This block holds the drives of a robot's left hand. Datum: wrist centre; x toward the fingers, y toward the back of the hand, z toward the thumb.

- Four finger drives: axes at x 102, y 1, z ±10.5 and ±32. Each is 9 mm thick and 15 mm high at the gearbox, and reaches 40 mm back. An M2 thread in its back is at x 90.
- Thumb drive of the same size: axis along x through y -15, z 6, centred at x 41, reaching 40 mm toward -z. The thumb's base swings round it and needs x 20 to 69, y below -6.4, z above -2.8.
- Circuit board, 25 x 62 mm, centred at x 47, underside at y 4; screws at x 52, z ±27.
- Two leads come to the board from outside: the wrist's cable, 2.4 mm thick, along x at y 9.5, z 0; and that of a second drive in the thumb's base, 1.6 mm thick, up at x 55.5, z 8.
- A metal plate closes the back at y 13, with 2.9 mm tapping screws at x 66 and 84, z ±21.25.
- Finger roots turn within 8 mm of their axes.

The hand holds 0.5 kg; a finger gives up to 0.5 N m. Outdoors. 110 a year.

Five drives, a board and their leads enter from three sides. Milling that would take many set-ups, so the palm is sintered from PA12.

It ends at x 93, 1 mm short of the finger roots, and is 82 mm wide. The pockets follow the drives with 0.1 mm of play. Sintered nylon strays by some 0.3 mm, so a pocket that comes out tight is scraped until its drive slides in. Webs of about 12 mm stay between the fingers, and the four plate screws bite there, in 2.3 mm holes.

The depth follows the drives too. Over the fingers the face lies at y -12, which leaves 5.4 mm of wall. The thumb's drive sits deeper, so the heel comes out to y -25 and leaves 2.4 mm in front of it. A slope between x 56 and 74 joins the two.

M2 screws pass through the plate and 2.4 mm holes into the finger drives. The plate thus takes the fingers' pull, and the nylon is only squeezed between. The thumb's drive has no screw; it is glued into its pocket.

The board lies in a pocket open to the back, on two 5.5 mm posts. A cross channel and slots take the motors' leads to it.

At x 31 the outline's corners lie at z ±36. With corners at ±27, the heel's slanted edges would cut into two pockets: the thumb's drive would stand 1.6 mm out of the edge on the little finger's side, and the board's pocket would break through by 0.5 mm at both corners near the wrist. At ±36, at least 2.5 mm of nylon stays between these pockets and the edge. The designers of the plate and of the cover on it are asked to move the same corners from z ±27 to ±36, so that the plate closes the board's pocket to its corners.

The part in CadQuery (millimetres):

```python
"""Left palm."""

import cadquery as cq

M2_CLEARANCE = 2.4
TILT_FACE = 13
KNUCKLE_X, FINGER_Y, FINGER_Z = 102, 1, (32, 10.5, -10.5, -32)
GEARBOX_W, GEARBOX_R, GEARBOX_L, GEARMOTOR_L = 9, 7.5, 16, 40
PALM_X, PALM_HALF, PALM_FRONT, HEEL_FRONT, PALM_PLATE_T = (31, 93), 41, -12, -25, 2.5
PALM_SCREWS = [(x, z) for x in (66, 84) for z in (-21.25, 21.25)]
THUMB_SWING = (41, -15, 6)
HAND_BOARD, HAND_BOARD_AT, HAND_BOARD_HOLES = (25, 62), (47, 4), 54


def block(x, y, z):
    """A box from and to along each axis."""
    size = [abs(v[1] - v[0]) for v in (x, y, z)]
    return cq.Workplane("XY").box(*size).translate(tuple(sum(v) / 2 for v in (x, y, z)))


DRIVE_SCREW_X = -12
SWING_AT = cq.Plane(origin=THUMB_SWING, xDir=(0, 0, 1), normal=(1, 0, 0)).location


def gearmotor_room(at, play):
    half = GEARBOX_W / 2 + play
    room = block((-GEARBOX_L - play, 9), (-GEARBOX_R - play, GEARBOX_R + play), (-half, half)).union(
        block((-GEARMOTOR_L - 1, 0), (-6 - play, 6 + play), (-half, half))
    )
    return cq.Workplane(obj=room.val().moved(at))


# The corners near the wrist leave a wall round the thumb's drive and the board
PALM_OUTLINE = [(PALM_X[0], -36), (PALM_X[0] + 16, -PALM_HALF), (PALM_X[1], -PALM_HALF), (PALM_X[1], PALM_HALF), (PALM_X[0] + 16, PALM_HALF), (PALM_X[0], 36)]


def rods(d, depth, y, points):
    """Cylinders from this height towards the front of the palm, at these x and z."""
    return cq.Workplane("XZ", origin=(0, y, 0)).pushPoints(points).circle(d / 2).extrude(depth)


BACK_OF_HAND = TILT_FACE + PALM_PLATE_T

x, y, z = THUMB_SWING
side = (
    cq.Workplane("XY")
    .polyline([(20, 20), (20, HEEL_FRONT), (56, HEEL_FRONT), (74, PALM_FRONT), (PALM_X[1] - 3, PALM_FRONT), (PALM_X[1] + 1, PALM_FRONT + 4), (PALM_X[1] + 1, 20)])
    .close()
    .extrude(50, both=True)
)
palm = (
    cq.Workplane("XZ", origin=(0, TILT_FACE, 0))
    .polyline(PALM_OUTLINE)
    .close()
    .extrude(TILT_FACE - HEEL_FRONT)
    .edges("|Y")
    .fillet(6)
    .intersect(side)
    .cut(block((20, x + 28), (-30, y + 8.6), (z - 8.8, 50)))
    .cut(gearmotor_room(SWING_AT, 0.1))
)
for finger in FINGER_Z:
    palm = palm.cut(gearmotor_room(cq.Location((KNUCKLE_X, FINGER_Y, finger)), 0.1))
palm = palm.cut(rods(M2_CLEARANCE, 10, BACK_OF_HAND, [(KNUCKLE_X + DRIVE_SCREW_X, finger) for finger in FINGER_Z]))

board_x, board_y = HAND_BOARD_AT
board_room = (
    cq.Workplane("XY")
    .box(HAND_BOARD[0] + 2, 20, HAND_BOARD[1] + 2)
    .edges("|Y")
    .fillet(4)
    .translate((board_x, board_y - 4 + 10, 0))
)
screws = [(board_x + 5, s * HAND_BOARD_HOLES / 2) for s in (-1, 1)]
palm = (
    palm.cut(board_room)
    .cut(block((55, 63), (FINGER_Y - 3, FINGER_Y + 6), (-35, 35)))  # way of the motors' leads
    .cut(block((x - 3, x + 3), (y, 2), (-32, -24)))
    .cut(block((x + 8, x + 19), (y, 2), (z - 2, z + 6)))
    .cut(block((PALM_X[0] - 1, 36), (6, TILT_FACE), (-4, 4)))
    .union(rods(5.5, 5, board_y, screws))
    .cut(rods(1.7, 7, board_y, screws))
    .cut(rods(2.3, 13, BACK_OF_HAND, PALM_SCREWS))
)

result = palm
```
